A plastic oil tank, 46 kg when full, stands on a folded steel bridge above a machine's floor. The bridge has a top and an outer wall; its inner edge still needs support.

- Top: 5 mm steel, 340 mm long, its underside 253 mm above the floor.
- The outer wall stands about 272 mm from the inner edge. The tank's centre lies 90 mm outside the inner edge.
- Load: the tank threefold over bumps, 1.35 kN, of which 0.9 kN comes to this edge.
- The outer wall has an opening 205 mm long and 178 mm high, 32 mm above the floor and 70 mm from its front end. Chips must be swept straight through.
- Floor and bridge are mild steel.
- 120 a year.

A plain upright plate does this. It is 340 x 253 mm, so it fills the height under the bridge and is welded to the floor below and the top above. I use 5 mm S235, like the bridge, so the upper weld joins equal thicknesses; the floor below is 6 mm.

The window repeats the outer wall's, 205 x 178 mm with 10 mm corners, and lines up with it, so a brush or a hose goes right through under the tank. Chips that lie lower than the 32 mm sills of the two windows don't go through, so the need to sweep them straight through is missed. Both windows must be cut down to the floor; the uprights and the strip above keep their size. Until then the low chips are swept out at the bridge's open front end. The window also takes out 1.4 kg.

What remains is ample. The strip above the window is 43 mm deep; 0.9 kN spread over the 205 mm span gives about 23 N m and 15 MPa. The two uprights are 70 and 65 mm wide and carry under 2 MPa. The piece is flat and needs only the laser.

The part in CadQuery (millimetres):

```python
"""Tank stand leg.

x and z are the machine's: the bridge's front end lies at x = 425, the floor's upper face at z = 490.
y = 0 is the bridge's inner edge, and y points toward its outer wall.
"""

import cadquery as cq

FLAT = 5
GUARD_T = 6
RAIL_TOP = 484
FLOOR_Z = RAIL_TOP + GUARD_T
STAND_X = (425, 765)
STAND_Z = 748


def panel(xs, zs):
    """A flat plate between limits."""
    return (
        cq.Workplane("XZ")
        .moveTo(xs[0], zs[0])
        .rect(xs[1] - xs[0], zs[1] - zs[0], centered=False)
        .extrude(-FLAT)
    )


STAND_WINDOW = ((STAND_X[0] + 70, STAND_X[1] - 65), (FLOOR_Z + 32, STAND_Z - 48))

window = panel(*STAND_WINDOW).edges("|Y").fillet(10)
leg = panel(STAND_X, (FLOOR_Z, STAND_Z - FLAT)).cut(window)

result = leg
```
